Three hinges carry the 7 kg steel door of an indoor distribution board, and this half of each sits inside the door and holds a 5 mm pin. From the pin's axis, the door's inner face lies 8.5 mm in front and the inside of its turned edge 6 mm to the side, with a 1.5 mm radius between the two; the half on the box is 35 mm high, with knuckles 10.3 mm in diameter round the pin, and the box's rim lies 13 mm behind the axis while the door swings through 133.5°. Any one hinge may have to take the door's whole weight of 69 N; 6,000 are needed a year.

The leaf is a clevis in 2 mm S355 steel: a back of 41 x 17 mm, welded flat to the door, and two ears that straddle the box's half. It is blanked from strip and its ears are formed on a multi-slide. Both bores are drilled afterwards in one line, so forming errors don't tilt the pin.

The ears stand 37 mm apart. The 2 mm of play over the 35 mm half takes the powder coat and the scatter of three welded hinges. The upper ear rests on that half and bends with 69 × 6.5 / (17 × 2² / 6) = 40 MPa at its root.

The back clears the knuckles by 1.35 mm. Its side edge stops 4.5 mm from the axis, exactly where the door's inner radius begins. The bores are 5.3 mm, which still gives a 5 mm pin 0.16 mm of play under 70 µm of powder. The ears taper on the side away from the door's edge.

The part in build123d (millimetres):

```python
"""Door hinge leaf. A clevis with a wide back, welded inside the door."""

from math import acos, atan2, cos, degrees, radians, sin, tan
from build123d import *

BOX_D = 155
SHEET = 1.5
HINGE_Z = 168
DOOR_D = 23
DOOR_EDGE = BOX_D - HINGE_Z
DOOR_FACE = DOOR_EDGE + DOOR_D
DOOR_INSIDE = DOOR_FACE - SHEET
LEAF_H = 35
HINGE_PLAY = 2
PIN_BORE = 5.3
CLEVIS_T, CLEVIS_R, CLEVIS_W, CLEVIS_EAR, CLEVIS_REACH = 2, 1.6, 17, 4.5, 5.5
CLEVIS_H = LEAF_H + HINGE_PLAY + 2 * CLEVIS_T


def polar(r, angle):
    return Vector(r * cos(radians(angle)), r * sin(radians(angle)))


def heading(v):
    return degrees(atan2(v.Y, v.X))


def outline(points, plane=Plane.XY):
    """A sketch inside these corners; a third number is a corner's radius."""
    if sum(a[0] * b[1] - a[1] * b[0] for a, b in zip(points, points[1:] + points[:1])) < 0:
        points = points[::-1]
    corners, edges, ends = [Vector(*p[:2]) for p in points], [], []
    for k, (p, given) in enumerate(zip(corners, points)):
        if len(given) < 3:
            ends.append((p, p))
            continue
        u, v = (corners[k - 1] - p).normalized(), (corners[(k + 1) % len(corners)] - p).normalized()
        r, half = given[2], acos(u.dot(v)) / 2
        ends.append((p + u * (r / tan(half)), p + v * (r / tan(half))))
        edges.append(Edge.make_three_point_arc(ends[-1][0], p + (u + v).normalized() * (r / sin(half) - r), ends[-1][1]))
    edges += [Edge.make_line(a[1], b[0]) for a, b in zip(ends, ends[1:] + ends[:1]) if (a[1] - b[0]).length > 1e-6]
    face = Face(Wire(edges))
    return plane * (face if face.normal_at().Z > 0 else -face)


def disc(x, y, d, plane=Plane.XY):
    return plane * Face(Wire.make_circle(d / 2, Plane((x, y, 0))))


def folded(path, t, r, plane=Plane.XY):
    """The section of a sheet t thick whose middle follows the path, with inside radius r at each bend."""
    points = [Vector(*p) for p in path]
    ways = [heading(b - a) for a, b in zip(points, points[1:])]
    sides = {1: [], -1: []}
    for p, before, after in zip(points, ways[:1] + ways, ways + ways[-1:]):
        bend = (after - before + 180) % 360 - 180
        for side, corners in sides.items():
            q = p + polar(t / 2 / cos(radians(bend / 2)), before + bend / 2 + side * 90)
            corners.append((q.X, q.Y, r if bend * side > 0 else r + t) if abs(bend) > 1e-6 else (q.X, q.Y))
    return outline(sides[-1] + sides[1][::-1], plane)


def both_sides(half):
    """A path or outline from its right half."""
    return [(-p[0], *p[1:]) for p in half[::-1]] + list(half)


def side_at(x):
    return Plane.YZ.offset(x)


CUT = Mode.SUBTRACT
CLEVIS_PATH = both_sides([((CLEVIS_H - CLEVIS_T) / 2, DOOR_INSIDE - CLEVIS_T / 2), ((CLEVIS_H - CLEVIS_T) / 2, -CLEVIS_REACH)])

heel = CLEVIS_W - CLEVIS_EAR
with BuildPart() as leaf:
    extrude(folded(CLEVIS_PATH, CLEVIS_T, CLEVIS_R, side_at(-CLEVIS_EAR)), CLEVIS_W)
    extrude([disc(0, 0, PIN_BORE, Plane.XZ), outline([(CLEVIS_EAR / 2, -CLEVIS_REACH), (heel, -CLEVIS_REACH), (heel, PIN_BORE / 2)], Plane.XZ)], CLEVIS_H, dir=(0, 1, 0), both=True, mode=CUT)

result = leaf.part
```
